Two of these beams carry the roller bed of a pallet robot across its lift. Measure from the beam's middle. It rests on two saddles, 50 mm wide, at 152 mm to either side, and is welded to them. At each end an 8 mm flange plate is welded on, with its outer face 550 mm from the middle, where the bed's side frames are bolted. Each plate has a 36 mm hole in its middle, in line with the beam.

The worst case is a full 1,000 kg pallet over one beam and off centre: 6.7 kN down at one end and 4.0 kN at the other. From the saddles' top to the underside of the rollers there are 65 mm. A cable loom about 15 mm thick has to cross from one side frame to the other, protected, and an M3 screw holds a cable clamp underneath, 26 mm from the middle. We make 200 beams a year.

Each end overhangs its saddle, so the beam is bent most at the saddle's outer edge, 177 mm from the middle. There 6.7 kN x 373 mm gives 2.5 kNm. The height is limited to 65 mm, and the loom wants a covered way across. A square tube answers both.

I take stock 60 x 60 x 5 mm tube in S235. With its rounded corners the section modulus is about 16,800 mm³, so the stress is 2,500,000 / 16,800 = 149 MPa against a yield of 235 MPa. That leaves 5 mm under the rollers.

The tube is sawn square to 1,084 mm, which is 1,100 mm less the two flange plates. The flats give the saddles and flanges a good seat for welding, and the inside is 50 mm wide, ample for the loom.

The only other feature is the small tapped hole for the cable clamp, in the bottom wall where the bending is less than at the saddle's edge. Its thread is masked when the welded beam is powder coated.

The model, in CadQuery:

```python
"""Cross member."""

import cadquery as cq

HEAVY = 8
BOX_Y = (550, 660)
CROSS = 60
CROSS_WALL = 5
CLAMP_Y = 40

section = cq.Workplane("XY").box(CROSS, 2 * (BOX_Y[0] - HEAVY), CROSS).edges("|Y").fillet(2 * CROSS_WALL)
bore = (
    cq.Workplane("XY")
    .box(CROSS - 2 * CROSS_WALL, 2 * BOX_Y[0], CROSS - 2 * CROSS_WALL)
    .edges("|Y")
    .fillet(CROSS_WALL)
)
hole = cq.Workplane("XY").center(0, 14 - CLAMP_Y).circle(3 / 2).extrude(-CROSS / 2)
tube = section.cut(bore).cut(hole)

result = tube
```
